Rain must stay out of the top of a drone's canopy, where a flat lid of 100 x 128 mm with 2 mm corners covers an opening of 76 x 104 mm with 8 mm corners. Design the seal between them.

The lid is 1.5 mm phenolic laminate. Four M3 screws hold the lid, at ±44 and ±58 mm from its centre. Each passes through a hard washer, 6 mm across, that keeps lid and canopy exactly 1 mm apart. The canopy is thin formed plastic (1.8 mm ASA, which slopes away 16 mm from the opening) and not perfectly flat, so the seal must press lightly and follow it. The lid comes off for service a few times a year. 120 a year.

The gap is fixed at 1 mm, so the seal has to be soft and thicker than that. I use 1.5 mm closed-cell foam, which the lid squeezes by a third at the washers. That follows an uneven canopy there, and closed cells don't soak up water.

The outline matches the lid and the opening, which gives a band 12 mm wide on all sides. Eight 6 mm holes let the washers through, so screw force goes into metal and not into foam. Four washers sit in the corners, where 3 mm of foam remains toward the outer edges and almost 9 mm toward the opening. Four more sit halfway along the sides, with 3 mm of foam on each side, so the seal runs on inside each screw.

It is cut flat from sheet in one piece, so there is no joint to leak, and 120 a year need no punching tool.

With screws in the corners only, the seal goes slack between them. Even soft closed-cell foam pushes back with some 20 kPa at a third, which is 0.24 N per mm of the 12 mm band. Along a long side, half the lid's width (50 x 1.5 mm, I = 14 mm⁴, about 7 GPa) would bow by 5 x 0.24 x 116⁴ / (384 x 7000 x 14) = 5.8 mm under that push, and the foam has only 0.5 mm to give. So hardly any squeeze is left halfway along, and rain can pass wherever the canopy dips.

So I ask the designers of lid and canopy for four more M3 screws with washers, at (±44, 0) and (0, ±58) mm. They need 3.4 mm holes in both pieces, and cap nuts glued under the canopy (no hand reaches them once the lid is on, and their closed ends stop rain that creeps down the screws). The longest span is then 58 mm, and the lid, which runs on over the middle screw, bows by 0.24 x 58⁴ / (185 x 7000 x 14) = 0.15 mm. The canopy takes the same push. Even if its rim were a loose strip (16 x 1.8 mm, I = 7.8 mm⁴, about 2 GPa), it would bow by 0.24 x 58⁴ / (185 x 2000 x 7.8) = 0.94 mm. The push fades as lid and canopy part, so at worst 0.5 / (1 + (0.15 + 0.94) / 0.5) = 0.16 mm of squeeze is left to follow the canopy's dips. The slope beside the rim stiffens it and leaves more.

The part in CadQuery (millimetres):

```python
"""Hatch gasket."""

import cadquery as cq

HATCH_SIZE = (100, 128)
HATCH_OPENING = (76, 104)
GASKET_T = 1.5
HATCH_WASHER_D = 6
HATCH_SCREWS = [(i * 44, j * 58) for i in (-1, 1) for j in (-1, 1)]
HATCH_MID_SCREWS = [(-44, 0), (44, 0), (0, -58), (0, 58)]  # keep the lid from bowing off the foam

opening = (
    cq.Workplane("XY")
    .rect(*HATCH_OPENING)
    .extrude(GASKET_T)
    .edges("|Z")
    .fillet(8)
)

gasket = (
    cq.Workplane("XY")
    .rect(*HATCH_SIZE)
    .extrude(GASKET_T)
    .edges("|Z")
    .fillet(2)
    .cut(opening)
)

screws = (
    cq.Workplane("XY")
    .pushPoints(HATCH_SCREWS + HATCH_MID_SCREWS)
    .circle(HATCH_WASHER_D / 2)
    .extrude(GASKET_T)
)

result = gasket.cut(screws)
```
